Design the shaft that drives our conveyor's belt pulley. Positions are from the pulley's middle, positive towards the gearbox.

- Two pulley discs: bore 22 mm, 20 mm thick, inner faces at ±108, each with a 6 mm keyway.
- Two self-aligning bearing units: bore 20 mm, set-screw rings from 134.7 to 165.7 on each side, balls centred at ±153. They must be free to find their place before they are locked.
- A closed plate at -168, and a plate with a 24 mm hole from 168 to 178.
- Gearbox: hollow shaft of 18 mm bore, 78 mm long, centred at +248, for a 6 mm key. An end washer holds it by an M6 screw. With its motor it weighs 6 kg; its torque arm pushes 300 N sideways at +210.

Torque is 20 N m, 30 at peak, and the belt pulls 1,200 N across the pulley. We build 100 a year.

The neighbours' bores step down outwards from the pulley, so one S355 bar can be turned with a shoulder for each. The 25 mm body stops both discs at ±108. Their seats are 22.05 mm, a 0.05 mm press, with 16 mm keyways.

The 20 h7 journals begin at ±133, which leaves 1.7 mm to each bearing ring, so the rings can settle before their screws are tightened. The left end stops at -166, 2 mm short of the closed plate. On the right the 18 h6 seat runs from 209 to 286, 1 mm inside the hollow shaft's end, so the washer clamps the gearbox and not the shaft.

Belt pull (21 N m) and the overhung gearbox (20 N m) bend the right disc seat by at most 41,000 / 880 = 47 MPa. The gearbox seat twists at 30,000 / 1,020 = 29 MPa at peak. Both are low for S355. Each journal is turned in one chucking with the disc seat beside it, so the pulley runs true.

The part in CadQuery (millimetres):

```python
"""Drive shaft."""

import cadquery as cq

INNER = 138  # half the clear width between beams and walls
BEAM_W = 30
OUTER = INNER + BEAM_W
HUB_END = 128
DISC_T = 20
DISC_BORE = 22
DISC_PRESS = 0.05
DISC_KEY_L = 16
DISC_FROM, DISC_KEY_X = HUB_END - DISC_T, HUB_END - DISC_T / 2
SHAFT_D, JOURNAL, REDUCER_SEAT, SEAT_PLAY = 25, 20, 18, 0.01  # 20 h7 for UCFL204, 18 h6 for the reducer
LEAD_IN = 0.5
FLANGE_REACH = 33.3
SHAFT_PLAY = 1.7  # between each shoulder and its flange unit, which finds its own place on the journal
SHAFT_SHOULDER, SHAFT_LEFT = OUTER - FLANGE_REACH - SHAFT_PLAY, 2 - OUTER
GEAR_X = 248
GEAR_HUB = 78
SEAT_FROM, SHAFT_RIGHT, SHAFT_THREAD = GEAR_X - GEAR_HUB / 2, GEAR_X + GEAR_HUB / 2 - 1, 16
KEY_W = 6
KEY_L = 50
KEY_DEPTH = 3.5

KEYWAYS = [(-DISC_KEY_X, DISC_BORE, DISC_KEY_L), (DISC_KEY_X, DISC_BORE, DISC_KEY_L), (GEAR_X, REDUCER_SEAT, KEY_L)]  # place, seat, length

journal, seat = JOURNAL - SEAT_PLAY, REDUCER_SEAT - SEAT_PLAY
press = DISC_BORE + DISC_PRESS
middle = [
    (SHAFT_D, DISC_FROM),
    (press, DISC_FROM),
    (press, SHAFT_SHOULDER - LEAD_IN),
    (press - 2 * LEAD_IN, SHAFT_SHOULDER),
    (journal, SHAFT_SHOULDER),
]
profile = [
    (0, SHAFT_LEFT),
    (journal - 2 * LEAD_IN, SHAFT_LEFT),
    (journal, SHAFT_LEFT + LEAD_IN),
    *[(d, -z) for d, z in middle[::-1]],
    *middle,
    (journal, SEAT_FROM),
    (seat, SEAT_FROM),
    (seat, SHAFT_RIGHT - LEAD_IN),
    (seat - 2 * LEAD_IN, SHAFT_RIGHT),
    (0, SHAFT_RIGHT),
]
shaft = (
    cq.Workplane("XZ")
    .polyline([(d / 2, z) for d, z in profile])
    .close()
    .revolve(360, (0, 0), (0, 1))
)

for z, d, length in KEYWAYS:
    shaft = shaft.cut(
        cq.Workplane("YZ", origin=(d / 2 - KEY_DEPTH, 0, z))
        .slot2D(length, KEY_W, 90)
        .extrude(KEY_W)
    )

shaft = shaft.faces(">Z").workplane().hole(6, SHAFT_THREAD)
shaft = shaft.faces(">Z").workplane().hole(5, SHAFT_THREAD + 3)

result = shaft
```
